A glass code disc, 26 mm across with an 11.6 mm hole and 1 mm thick, has to be carried true on the end of an encoder's shaft at 2,000 rpm. The shaft ends in a 5.975 mm journal, 3 mm long, behind a 7.8 mm shoulder. Measured from that shoulder, the disc's rear face, which is read by light at 10.7 mm radius, must lie at 2.4 mm; a circuit board starts at 4.8 mm, and gears turn 0.5 mm ahead. The disc is centred under a microscope while its adhesive sets. Yearly need: 3,000.

Glass this thin follows whatever it is bonded to, so the face under it must be square to the bore. I turn both in one chucking, from stainless 303, which won't shed rust on the optics.

The flange is 1.4 mm thick, which puts the back of the 1 mm disc at 2.4 mm. At 24 mm across it backs the glass past the 10.7 mm track and stays inside the disc's edge.

The pilot is 11.5 mm, 0.1 mm under the hole, on purpose. An eccentricity of 0.05 mm would be 0.27° of error at the track, so the pilot only finds the disc, and the track itself is then centred within the play. The 6 mm bore is 3 mm long, the whole journal, and leaves 0.025 mm on the diameter for adhesive.

CAD program (build123d, mm):

```python
"""Code hub. The face that meets the shaft's shoulder is at z = 0, and the disc and the board lie toward -Z."""

from build123d import *

CODE_DISC = (11.6, 26, 1)
CODE_HUB_BORE = 6
CODE_HUB_D = 24
CODE_HUB_T = 1.4
CODE_HUB_L = 3


def section(points):
    """A closed (radius, z) outline, to revolve."""
    with BuildSketch(Plane.XZ) as sketch:
        Polygon(*points, align=None)
    return sketch.sketch


CODE_PILOT_R = CODE_DISC[0] / 2 - 0.05  # the disc is centred on its track as it is bonded
CODE_HUB = [(CODE_PILOT_R - 0.3, -CODE_HUB_L), (CODE_PILOT_R, -CODE_HUB_L + 0.3), (CODE_PILOT_R, -CODE_HUB_T), (CODE_HUB_D / 2, -CODE_HUB_T), (CODE_HUB_D / 2, 0)]

with BuildPart() as hub:
    revolve(section([*CODE_HUB, (CODE_HUB_BORE / 2 + 0.3, 0), (CODE_HUB_BORE / 2, -0.3), (CODE_HUB_BORE / 2, -CODE_HUB_L)]))

result = hub.part
```
